We need the bottom panel of a small off-road robot's hull, 12 a year. It closes the space between two side walls whose inner faces are 278.4 mm apart and two end walls 799.6 mm apart, all of 5052 aluminium.

Two batteries, 21.2 kg together and 195 mm wide across the hull, stand on its middle 270 mm. Allow 3 g on them.

Two plates of electrics, under 2 kg each, are held 12.8 mm above its upper face. From the centre of the panel, their fixing points lie at 102 mm to each side and 177 mm fore and aft, and at 55 mm to each side and 347 mm fore and aft. They are fitted and removed from above only. Water and mud hit the underside, and nothing may hang below it to catch on stones.

The panel carries the batteries across the hull and must stay shut from below. I make it from 3.2 mm 5052, which welds to the walls, and cut it to 278.4 × 799.6 mm so that it butts against all four.

At 3 g the batteries weigh 624 N. On a 278 mm span, loaded over 195 mm, that bends the panel with 28 N m. A strip 270 mm long has 461 mm³ of section, so the stress is about 61 MPa, under the roughly 90 MPa that this alloy keeps beside a weld.

Through screws for the electrics would need a hand underneath and would leak. I cut eight 7.1 mm holes instead, for blind standoffs that are pressed in flush from below. They fill their holes and take screws from above. These holes are drilled, because the press fit needs a closer size than the laser gives. There are no bends, so the panel lies flat for welding.

The part in CadQuery (millimetres):

```python
"""Floor."""

import cadquery as cq

PLATE = 4.8
SHEET = 3.2
HULL_HALF, HULL_END = 144, 403
INSIDE_HALF = HULL_HALF - PLATE
INSIDE_END = HULL_END - SHEET
BACKPLATE_Y = 262
BACKPLATE_HOLES = ((102, -85), (55, 85))  # x, and y from the middle of each plate of electrics toward the hull's end
STANDOFF_HOLE = {3: 4.2, 4: 7.1}
SIDES = (-1, 1)
PLATE_STANDOFFS = [(side * x, end * (BACKPLATE_Y + y)) for end in SIDES for side in SIDES for x, y in BACKPLATE_HOLES]

result = (
    cq.Workplane("XY")
    .rect(2 * INSIDE_HALF, 2 * INSIDE_END)
    .pushPoints(PLATE_STANDOFFS)
    .circle(STANDOFF_HOLE[4] / 2)
    .extrude(SHEET)
)
```
